Under the cover of a switch box, a flat fork turns with the lever and pushes a pin that rises as it moves. Friction on the pin lifts the fork. A fixed stud in the cover is to limit that lift.

- The stud stands in an 8 mm hole in the 1.5 mm steel cover, 25.5 mm along and 73.5 mm across from the lever's pivot.
- The fork's top face is 5 mm below the cover's underside, and slides beneath the stud for most of a 52 degree turn. It must run free in normal use, and rise less than 1 mm.
- Lift: a 200 N pull at 87 mm gives 268 N at a prong 65 mm out; with friction of 0.15, that is 40 N.
- A plate under the cover ends 9.5 mm from the stud's axis.
- The stud's outer end shows on the painted cover, and must not be removable from outside.
- Indoor use; 1,500 a year.

A solid rivet can be both fixing and stop, if its riveted end is left tall. Here the tail is set to a foot 12 mm across and 4.5 mm high. That ends 0.5 mm above the fork, so the fork runs free but can't ride up further.

The foot's 6 mm radius leaves 3.5 mm to the plate beside it. Its broad face gives the fork something flat to rub on, and 40 N is a light load for it.

Forming so tall a foot takes a lot of metal: 10.4 mm of 7.9 mm tail beyond the sheet. That is 1.3 diameters, short enough to spread without folding. C10C is soft enough to take it.

Outside, a 13 mm head, 2.5 mm high with its edge rounded to 2 mm, closes the hole and offers no grip for a tool.

The blank is turned from bar, as 1,500 a year don't pay for heading dies. It is riveted into the bare cover and painted with it, with the foot masked. If it were painted first, the anvil would crush the paint on its head.

The model, in build123d:

```python
"""Rub stud."""

from build123d import *

SHEET = 1.5
PLAY = 0.2
PIVOT_D = 10
TAIL_D = 8
TAIL_AF = 6
SPACER = 5
RUB_RIVET = (13, 2.5, 2, 0, SHEET)
UP, DOWN = (Align.CENTER, Align.CENTER, Align.MIN), (Align.CENTER, Align.CENTER, Align.MAX)


def rivet(head_d, head_h, crown, shoulder, grip, blank, upset=2, flats=False):
    """A shoulder rivet below its head, as set, or as a blank with a straight tail of the same volume."""
    with BuildPart() as p:
        Cylinder(head_d / 2, head_h, align=UP)
        fillet(p.edges().sort_by(Axis.Z)[-1], crown)
        if shoulder:
            Cylinder((PIVOT_D - PLAY) / 2, shoulder, align=DOWN)
        with BuildSketch() as tail:
            Circle((TAIL_D - 0.1) / 2)
            if flats:
                Rectangle(2 * TAIL_D, TAIL_AF - 0.1, mode=Mode.INTERSECT)
        with Locations((0, 0, -shoulder - grip)):
            formed = Cylinder(6, upset, align=DOWN, mode=Mode.PRIVATE)
        extrude(amount=-shoulder - grip - (round(formed.volume / tail.sketch.area, 1) if blank else 0))
        if not blank:
            add(formed)
    return p.part


blank = False

result = rivet(*RUB_RIVET, blank, upset=SPACER - 0.5)
```
